Fixed to the side of a drum, this part anchors one tuning rod, which pulls 300 N toward the head. The drum is 403 mm across and its wall 5.5 mm thick. The rod runs parallel to the wall, its axis 12.5 mm outside it. It screws into a loose steel nut: an 8.5 mm square shoulder 2.5 mm thick, with a 7.2 mm barrel reaching 12 mm toward the head. Positions are from the shoulder's upper face, positive toward the head. The wall has 7 mm holes at +4.5 and -25.5 mm; the rod's tip may reach -14 mm; and an 8.9 mm coil spring fills the space from -2.5 to -21 mm and pushes the nut up. The nut must not turn. Nothing that holds this part may show outside. It is in full view and gets sweaty. We need 80,000 a year.

At 80,000 a year, with a visible curved shape, this is a chromed zinc die casting, 63 mm long, 16.6 mm wide and 21 mm high.

The back is open, so nut and spring go in from behind and the drum closes them in. The channel is 9.4 mm wide at the rod's axis. The nut measures 11 mm or more over its corners and cannot turn. Its seat has no draft and stands square to the rod, so the shoulder bears flat. A slide forms the 7.6 mm hole for the barrel.

Two posts, 6.7 mm at the root, enter the wall's holes and take the pull in shear. They are 4.8 mm long, 0.7 mm short of the inside, so that M4 screws from within clamp the wall. The rod's offset tries to lift the tail, which loads the screw there with about 300 x 12.5 / 30 = 125 N. The tail is hollowed to walls of about 1.5 mm to save metal.

The model, in FreeCAD:

```python
"""Lug. z = 0 is the outside of the drum's wall, and y points toward the head. The nose ends at y = 0, so the nut shoulder's upper face is at y = -10."""

import FreeCAD as App
import Part
from FreeCAD import Vector
from math import radians, sqrt, tan

DRUM_R, DEPTH = 201.5, 404
ROD_OFF = 12.5  # from the outside of the drum's wall to the rod's axis
LUG_L, LUG_W, LUG_H, LUG_CREST = 63, 16.6, 21, 16
CREASE_W, CREASE_H = 0.75, 0.78  # where flank and roof meet, as parts of width and height
NOSE_L, NOSE_W, NOSE_H, NOSE_HOLE, NOSE_BLEND, SHOULDER = 6, 13.6, 18, 7.6, 1.2, 3
LUG_WALL, NUT_SEAT, POCKET_END, SPRING_SEAT, TAIL_ROOM = 1.5, 10, 26, 31, (40, 55)
LUG_POSTS = ((-5.5, 6), (-35.5, 13))  # each post's place, and the height that its cored hole reaches
DRAFT, CORE_ROUND = 2, 0.8
POST_D = 6.7
POST_L = 4.8
CORE_PIN = 3.1
SCREW_D = 4
SCREW_DRILL = 3.3
TAP_DEPTH = 10.2
DRILL_DEPTH = 11.4
NUT_SQUARE = 8.5
NUT_PLAY = 0.3
SPRING_D = 8.9


def drum():
    """The drum as a fitting sees it, for the hollow of its back."""
    return Part.makeCylinder(DRUM_R, DEPTH, Vector(0, DEPTH / 2, -DRUM_R), Vector(0, -1, 0))


def arched(y, flanks, crown):
    """A closed wire across the lug: straight flanks and base under an arc."""
    points = [Vector(x, y, z) for x, z in flanks]
    roof = Part.Arc(points[-1], Vector(0, y, crown), points[0]).toShape()
    return Part.Wire(Part.makePolygon(points).Edges + [roof])


def lug_section(y, wall=0):
    """Across the lug, y behind its nose: two flat flanks under an arched roof. Side view and plan are arcs that run out in the point."""
    def arc(rise):
        r = ((LUG_L + 1 - LUG_CREST) ** 2 + rise ** 2) / (2 * rise)
        return rise - r + sqrt(r * r - (y - LUG_CREST) ** 2)

    w, h = arc(LUG_W / 2), arc(LUG_H)
    crease = (CREASE_W * w - wall, CREASE_H * h - wall / 2)
    flanks = [crease, (w - wall, -0.5 - wall), (wall - w, -0.5 - wall), (-crease[0], crease[1])]
    return arched(-y, flanks, h - wall * (1 + (y / LUG_L) ** 4))


def drafted(y0, y1, width, height):
    """A block from y0 to y1 behind the nose, which narrows away from the shell."""
    inset = (height + 1) * tan(radians(DRAFT))
    block = Part.makeWedge(
        -width / 2, -1, y0, y0 + inset, -width / 2 + inset,
        width / 2, height, y1, y1 - inset, width / 2 - inset,
    )
    return block.rotated(Vector(0, 0, 0), Vector(1, 0, 0), 90)


def round_front(shape, radius):
    """Rounds the front face's edges, except the one at the shell."""
    front = max(shape.Faces, key=lambda face: face.CenterOfMass.y)
    edges = sorted(front.Edges, key=lambda edge: edge.CenterOfMass.z)
    return shape.makeFillet(radius, edges[1:])


def lug_body():
    r = NOSE_H - ROD_OFF
    flanks = [(r, ROD_OFF), (NOSE_W / 2, -0.5), (-NOSE_W / 2, -0.5), (-r, ROD_OFF)]
    nose = Part.Face(arched(1, flanks, NOSE_H)).extrude(Vector(0, -(NUT_SEAT + 3), 0))
    nose = round_front(nose.common(drafted(-0.5, LUG_L, 2 * LUG_W, LUG_H)), 1)

    sections = [lug_section(NOSE_L - 1 + (LUG_L - NOSE_L + 1) * k / 8) for k in range(9)]
    body = Part.makeLoft(sections, True, False, False, 8)
    body = round_front(body.common(drafted(NOSE_L - 0.5, 2 * LUG_L, 2 * LUG_W, 2 * LUG_H)), SHOULDER)

    # hollowed before the blend, which then runs out on a single face
    body = body.fuse(nose).cut(drum())

    def at_nose_root(edge):
        middle = edge.discretize(3)[1]
        return abs(middle.y + NOSE_L) < 1 and middle.z > 0

    return body.makeFillet(NOSE_BLEND, [edge for edge in body.Edges if at_nose_root(edge)])


def lug_rooms():
    """The open back: a channel that keeps the nut from turning over all its travel and cradles the spring, and the hollow of the tail."""
    slope, half = tan(radians(DRAFT)), NUT_SQUARE / 2 + NUT_PLAY
    low, top = ROD_OFF - half, ROD_OFF + half
    mouth = half + (top + 1) * slope
    sections = [lug_section(y, LUG_WALL) for y in (TAIL_ROOM[0] - 1, sum(TAIL_ROOM) / 2, TAIL_ROOM[1] + 1)]
    tail = Part.makeLoft(sections, True, False, False, 8).common(drafted(*TAIL_ROOM, LUG_W, LUG_H))

    def channel(end, corner):
        profile = Part.makePolygon([
            Vector(x, 0, z)
            for x, z in [(-mouth, -1), (mouth, -1), (half, top), (-half, top), (-mouth, -1)]
        ])
        block = Part.Face(profile).extrude(Vector(0, -end, 0))
        corners = [
            edge for edge in block.Edges
            if edge.CenterOfMass.z > top - 0.01 and abs(edge.CenterOfMass.x) > half / 2
        ]
        return block.makeFillet(corner, corners)

    # the nut's seat has no draft, and stands square to the rod
    side = Part.Face(Part.makePolygon([
        Vector(-LUG_W, y, z)
        for y, z in [
            (-SPRING_SEAT - (top + 1) * slope, -1),
            ((low + 1) * slope - NUT_SEAT, -1),
            (-NUT_SEAT, low),
            (-NUT_SEAT, top),
            (-SPRING_SEAT, top),
            (-SPRING_SEAT - (top + 1) * slope, -1),
        ]
    ])).extrude(Vector(2 * LUG_W, 0, 0))
    return (
        channel(POCKET_END, CORE_ROUND)
        .fuse(channel(SPRING_SEAT + 1, SPRING_D / 2))
        .removeSplitter()
        .common(side)
        .fuse(tail)
    )


def post(y, height=0.2):
    slope = tan(radians(DRAFT))
    return Part.makeCone(
        POST_D / 2 - POST_L * slope, POST_D / 2 + height * slope, POST_L + height, Vector(0, y, -POST_L)
    )


def core_pin(y, top):
    length = top + POST_L + 1
    pin = Part.makeCone(
        CORE_PIN / 2, CORE_PIN / 2 - length * tan(radians(DRAFT)), length, Vector(0, y, top - length)
    )
    return pin.makeFillet(0.5, [max(pin.Edges, key=lambda edge: edge.CenterOfMass.z)])


def post_hole(y):
    # tapped M4
    profile = Part.makePolygon([
        Vector(x, y, z - POST_L)
        for x, z in [
            (0, 0),
            (SCREW_D / 2, 0),
            (SCREW_D / 2, TAP_DEPTH),
            (SCREW_DRILL / 2, TAP_DEPTH),
            (SCREW_DRILL / 2, DRILL_DEPTH),
            (0, DRILL_DEPTH + 0.3 * SCREW_DRILL),
            (0, 0),
        ]
    ])
    return Part.Face(profile).revolve(Vector(0, y, 0), Vector(0, 0, 1), 360)


lug = lug_body().cut(lug_rooms())
for y, _ in LUG_POSTS:
    lug = lug.fuse(post(y))
for y, top in LUG_POSTS:
    lug = lug.cut(core_pin(y, top)).cut(post_hole(y))
rod_hole = Part.makeCylinder(NOSE_HOLE / 2, NUT_SEAT + 2, Vector(0, 1, ROD_OFF), Vector(0, -1, 0))

result = lug.cut(rod_hole)
Part.show(result)
```
